We need the rear stop of a floating rod joint. In a wafer lift, a cylinder's rod ends inside a cross hole in an aluminium post. A nut, flush with the rod's end, takes the pull; your part takes the push.

Measured from the post's outer face:

- The hole is threaded M6 x 0.5 to a depth of 4.4 mm.
- The rod's flat end, 3.175 mm across, stands 3.5 mm deep. It can wander 0.3 mm sideways and must stay free to do so.

The fitter sets 0.05 mm of end play from outside with a hand tool, without a gauge. The setting must then hold through a lift cycle about every 8 s. The push comes from the cylinder's return spring, about 5 N. Clean room, 18 to 28 °C. Make 300 a year.

End play of 0.05 mm is a tenth of a turn on a 0.5 mm pitch. The part is therefore a short threaded plug: it is screwed up to the rod's end, backed off a tenth of a turn and fixed with thread locker. No shim or gauge is needed.

It is turned from C360 brass, which cuts a clean fine thread, and parted off at 3.4 mm. Once set, it ends 0.05 mm below the post's face.

The inner end is flat, with a 0.4 mm chamfer to start the thread. That leaves a flat 5.2 mm across. The rod's end needs 3.175 + 2 x 0.3 = 3.8 mm, so it always bears on the flat and can slide sideways.

A screwdriver slot, 1.6 mm wide and 1 mm deep, crosses the outer end. The 2.4 mm below it stays whole, ample for 5 N. A standard blade 1.6 mm thick is at least 8 mm wide and cannot enter the M6 hole, so the fitter uses a 0.8 x 4 mm one. On reversing, it turns about 24 degrees in the slot before it drives the plug. The tenth of a turn, 36 degrees, is therefore counted from where the plug starts to move; counted at the handle, it would leave less than 0.02 mm of end play.

The part in build123d (millimetres):

```python
"""Finger plug. Screwed up to the rod's end, backed off a tenth of a turn and locked.
Its inner end, toward the rod, lies at z = 0; z points out of the post."""

from build123d import *

FINGER_PLUG_D = 6
FINGER_PLUG_L = 3.4
FINGER_PLUG_SLOT = (1.6, 1)


def both(width, middle=0):
    return middle - width / 2, middle + width / 2


def block(x, y, z, mode=Mode.ADD):
    with Locations((x[0], y[0], z[0])):
        Box(x[1] - x[0], y[1] - y[0], z[1] - z[0], align=Align.MIN, mode=mode)


def turned(profile, mode=Mode.ADD):
    """A profile of (radius, z) points, revolved about z."""
    with BuildPart(mode=Mode.PRIVATE) as body:
        with BuildSketch(Plane.XZ):
            Polygon(*profile, align=None)
        revolve(axis=Axis.Z)
    add(body.part, mode=mode)


r, (width, depth) = FINGER_PLUG_D / 2, FINGER_PLUG_SLOT
with BuildPart() as plug:
    turned([(0, 0), (r - 0.4, 0), (r, 0.4), (r, FINGER_PLUG_L), (0, FINGER_PLUG_L)])
    block(both(FINGER_PLUG_D + 1), both(width), (FINGER_PLUG_L - depth, FINGER_PLUG_L), Mode.SUBTRACT)

result = plug.part
```
